A sheet cover travels with the saddle of our spark-erosion machine and shields the guide rails on the bed. Its bent top is settled; we need the piece that closes each outer side. Datum: the top's upper face, at the saddle's end.
- The top is 1.52 mm steel sheet and reaches 352 mm out. There it turns down round an outside radius of 30 and ends 84 below the datum.
- At the saddle a flange of the top hangs down 34 mm, flat against the casting.
- The casting ends 95 mm below the datum. On its side hangs a skirt of the same sheet, from 55 down to 137 below the datum. It lies in line with the side piece and stops 0.2 mm short of the casting's end.
- The side piece is welded in under the top, flush with its long edge.
- The rail's foot lies 135 mm below the datum. The rail must be hidden from the side down to there.
- The bed's rim lies 158 below, and the cover passes over it.
- Wet grit and emulsion splash against it; there is no other load.
- Two a machine, 120 a year.

One flat piece can close the side, so it is laser cut from the same 1.52 mm DC01 as the top. Like metal of like thickness welds evenly, and the finished cover is powder coated.

**Lower edge:** this is the real choice. It lies 137 mm below the cover's upper face, 2 mm lower than the rail's foot, so no part of the rail shows from the side. Over the bed's rim 21 mm remain.

**Upper edge and nose:** they run one sheet thickness inside the top. The blank is therefore 350.5 mm long and 135.5 high, and its outer corner has a radius of 28.5 mm under the top's 30. The top then rests on the edge while it is welded.

**Saddle end:** a step of 1.5 mm makes room for the top's flange. Below the flange the edge runs on to the plane of the casting's end. From 55 mm below the datum it meets the skirt there, also where the casting has ended, so no more than a seam of 0.2 mm stays open.

The part in FreeCAD (millimetres):

```python
"""X cover cheek."""

import math
import FreeCAD as App
import Part
from FreeCAD import Vector

SHEET = 1.52  # 16 gauge; also the inside radius of the top's bend at the saddle
SEAM = 0.2  # gap under the end of the top's flange

COVER_NOSE, COVER_FLANGE = 30, 34

# The way cover's frame: origin on the slide's end at the top face, x outward.
length = 352
height = 137

tip = length - SHEET
nose = COVER_NOSE - SHEET
flange = -COVER_FLANGE - SEAM
diagonal = math.sqrt(0.5)


def point(x, z):
    return Vector(x, -SHEET / 2, z)


def line(start, end):
    return Part.LineSegment(point(*start), point(*end)).toShape()


def arc(start, middle, end):
    return Part.Arc(point(*start), point(*middle), point(*end)).toShape()


outline = Part.Wire([
    line((0, -height), (tip, -height)),
    line((tip, -height), (tip, -SHEET - nose)),
    arc(
        (tip, -SHEET - nose),
        (tip - nose * (1 - diagonal), -SHEET - nose * (1 - diagonal)),
        (tip - nose, -SHEET),
    ),
    line((tip - nose, -SHEET), (2 * SHEET, -SHEET)),
    arc(
        (2 * SHEET, -SHEET),
        (SHEET * (2 - diagonal), -SHEET * (2 - diagonal)),
        (SHEET, -2 * SHEET),
    ),
    line((SHEET, -2 * SHEET), (SHEET, flange)),
    line((SHEET, flange), (0, flange)),
    line((0, flange), (0, -height)),
])

cheek = Part.Face(outline).extrude(Vector(0, SHEET, 0))

result = cheek
Part.show(result)
```
